I need a joint between a sloping strut and a level crossbar on the frame of an indoor blimp. The crossbar carries a small thruster at its middle, and one of these joints sits at each end.

Datum: the point where the two axes cross. The strut is a pultruded carbon tube, 4 mm outside, that runs on past the joint and leans 39° from vertical, outward as it rises. It must not be drilled. The crossbar is a roll-wrapped carbon tube, 6 mm outside and 4 mm inside, square to the craft's length; drilling is allowed. Its end stands 7 mm inboard of the datum.

The joint's height on the strut is set at assembly. The thruster pushes 0.65 N along the craft, 16 mm below the bar, shared by two joints. Keep within 40 mm of the datum. Indoor use; 10 a year.

The two tubes ask for different grips. The strut can't be drilled and its joint must slide until the height is right, so it gets a slit collar 24 mm long, bored 4.1 mm, with two ears that an M2 screw pinches together. The slit is 1.8 mm wide and faces away from the crossbar, so screw and ears stay clear of the other socket.

The crossbar needs no adjustment. It is glued into a socket 12 mm deep, bored 6.3 mm. A 1.5 mm cross pin goes through the socket's middle, because the thruster also twists the bar: 0.65 N × 16 mm = 10 N mm. On a 6 mm tube that is under 2 N at the pin even if one joint took it all.

Sintered PA12 makes the two bores, 51° apart, in one piece without tooling. The same part turned half round serves the other end.

The model, in build123d:

```python
"""Bar clamp. Grips a rear strut; the crossbar is glued and pinned in its socket, which points to +y."""

from functools import cache
from math import asin, cos, degrees, radians, sin
from build123d import *

GONDOLA_Z = 800  # underside of the gondola
KEEL_RISE = 97  # keel axis above that
HULL_RISE = 920  # hull axis above the keel
KEEL_Z = GONDOLA_Z + KEEL_RISE
HULL_Z = KEEL_Z + HULL_RISE
HULL_R, CROWN_X = 591, 65  # widest section
FORE_ARCS = [(1800, 12), (950, 50)]  # radius and last lean; a sphere closes the nose
AFT_ARCS = [(2900, -24), (1000, -51)]
PATCH_T = 0.5
PATCH_X = -275
PATCH_ROWS = [(-40, 0), (12, -33)]  # angle round the hull, shift along it
EYE_H = 10
STRUT_D = 4
REAR_FITTING_X = PATCH_X
SOCKET_FLOOR, SOCKET_DEPTH = 6.5, 12
END_REACH = 12
BAR_D = 6
BAR_SET_IN = 7
BAR_CLAMP_L = 24
PLAY, GLUE_PLAY, COLLAR_WALL, LEAD_IN = 0.1, 0.3, 2.2, 0.4
EAR, EAR_SPAN, SLIT, SCREW_OUT = 7.6, 9, 1.8, 4.3  # the slit stays open on a bore that is printed 0.25 large
BAR_PIN, BAR_PIN_AT = (1.5, 10), 13  # from the strut's axis
M2_HOLE = 2.4
M2_NUT_AF = 4.1
NUT_SINK = 1.6
UP = (Align.CENTER, Align.CENTER, Align.MIN)
DOWN = (Align.CENTER, Align.CENTER, Align.MAX)


@cache
def hull_arcs():
    """Centre, radius, first and last lean of each arc of the profile, from tail to nose."""
    arcs = []
    for run in (AFT_ARCS, FORE_ARCS + [(None, 90)]):
        x, r, lean = CROWN_X, HULL_R, 0
        for radius, end in run:
            radius = radius or r / cos(radians(lean))
            centre = (x - radius * sin(radians(lean)), r - radius * cos(radians(lean)))
            arcs.append((centre, radius, min(lean, end), max(lean, end)))
            x, r, lean = centre[0] + radius * sin(radians(end)), centre[1] + radius * cos(radians(end)), end
    return sorted(arcs, key=lambda arc: arc[2])


def profile(lean, lift=0):
    """Station and radius of the point that lies lift above the skin."""
    (x, r), radius, *_ = next(arc for arc in hull_arcs() if lean <= arc[3])
    return x + (radius + lift) * sin(radians(lean)), r + (radius + lift) * cos(radians(lean))


def lean_at(x):
    centre, radius, *_ = next(arc for arc in hull_arcs() if x <= profile(arc[3])[0])
    return degrees(asin((x - centre[0]) / radius))


def outward(angle):
    return Vector(0, -cos(radians(angle)), sin(radians(angle)))


def on_skin(x, angle, lift=0):
    """A plane that touches the hull, its x along the meridian and its z outward."""
    lean = lean_at(x)
    station, r = profile(lean, lift)
    normal = Vector(sin(radians(lean)), 0, 0) + outward(angle) * cos(radians(lean))
    along = Vector(cos(radians(lean)), 0, 0) - outward(angle) * sin(radians(lean))
    return Plane(Vector(station, 0, HULL_Z) + outward(angle) * r, along, normal)


def sleeve_r(d):
    return (d + PLAY) / 2 + COLLAR_WALL


PINCH_Z = -STRUT_D / 2 - SCREW_OUT
PINCH_NUT = Pos(0, EAR_SPAN / 2 - NUT_SINK, PINCH_Z) * Rot(-90, 0, 0)


@cache
def nut_seat(hole=M2_HOLE, reach=EAR):
    """Room for an M2 nut that stands on z = 0, and for its screw."""
    with BuildPart() as room:
        with BuildSketch():
            RegularPolygon(M2_NUT_AF / 2, 6, major_radius=False)
        extrude(amount=3)
        Cylinder(hole / 2, reach, align=DOWN)
    return room.part


@cache
def bore(d, length, mouths):
    """A hole along +z, with a lead-in at its top or at both ends."""
    r = d / 2
    with BuildPart() as room:
        Cylinder(r, length, align=UP)
        with Locations((0, 0, length)):
            Cone(r, r + LEAD_IN, LEAD_IN, align=DOWN)
        if mouths == 2:
            Cone(r + LEAD_IN, r, LEAD_IN, align=UP)
    return room.part


@cache
def collar(d, length):
    with BuildPart() as body:
        Cylinder(sleeve_r(d), length, rotation=(0, 90, 0))
        chamfer(body.edges().filter_by(GeomType.CIRCLE), 0.5)
    return body.part


@cache
def collar_room(d, length):
    """Bore and slit."""
    hole = Plane.YZ.offset(-length / 2) * bore(d + PLAY, length, 2)
    with BuildPart() as room:
        add(hole)
        Box(length, SLIT, d / 2 + SCREW_OUT + EAR, align=DOWN)
    return room.part


@cache
def socket(d, floor):
    """A boss along +z for a glued tube, whose end stands at floor."""
    with BuildPart() as boss:
        Cylinder(d / 2 + 1.8, floor + SOCKET_DEPTH, align=UP)
        chamfer(boss.edges().sort_by(Axis.Z)[-1], 0.4)
    return boss.part


def socket_room(d, floor):
    return Pos(0, 0, floor) * bore(d + GLUE_PLAY, SOCKET_DEPTH, 1)


def beam(angle, side):
    """The angle round the hull on starboard (side -1) or port (1)."""
    return angle if side < 0 else 180 - angle


class Strut:
    """Runs from a keel fitting to the eye of a patch in the lower row."""

    def __init__(self, keel_x, patch_x, side):
        seat = on_skin(patch_x, beam(PATCH_ROWS[0][0], side), PATCH_T)
        self.foot, self.pin = Vector(keel_x, 0, KEEL_Z), seat.origin + seat.z_dir * EYE_H
        self.way = (self.pin - self.foot).normalized()
        self.length = (self.pin - self.foot).length - SOCKET_FLOOR - END_REACH
        across = seat.z_dir.cross(self.way).normalized()
        self.across = across if across.Z < 0 else -across  # square to the strut, forward and a little downward
        self.eye = Plane(seat.origin, self.across.cross(seat.z_dir), seat.z_dir)
        self.tube = Location(Plane(self.foot + self.way * SOCKET_FLOOR, z_dir=self.way))
        self.end = Location(Plane(self.pin, -self.way, self.across))


REAR_STRUTS = [Strut(REAR_FITTING_X, PATCH_X, side) for side in (-1, 1)]
BAR_COLLAR = Location(Plane((0, 0, 0), (0, REAR_STRUTS[0].way.Y, REAR_STRUTS[0].way.Z), (0, REAR_STRUTS[0].way.Z, -REAR_STRUTS[0].way.Y)))

with BuildPart() as ears:
    with BuildSketch(Plane.XZ.offset(-EAR_SPAN / 2)):
        with Locations((0, PINCH_Z)):
            Circle(EAR / 2)
            Rectangle(EAR, SCREW_OUT + 1, align=(Align.CENTER, Align.MIN))
    extrude(amount=EAR_SPAN)
body = [BAR_COLLAR * collar(STRUT_D, BAR_CLAMP_L), BAR_COLLAR * ears.part, Plane.ZX.offset(1) * socket(BAR_D, BAR_SET_IN - 1)]
rooms = [BAR_COLLAR * collar_room(STRUT_D, BAR_CLAMP_L), BAR_COLLAR * PINCH_NUT * nut_seat(), Plane.ZX * socket_room(BAR_D, BAR_SET_IN)]
with BuildPart() as clamp:
    add(body)
    add(rooms, mode=Mode.SUBTRACT)
    with Locations(Plane.YZ * Pos(BAR_PIN_AT, 0)):
        Cylinder((BAR_PIN[0] + PLAY) / 2, BAR_PIN[1], mode=Mode.SUBTRACT)

result = clamp.part
```
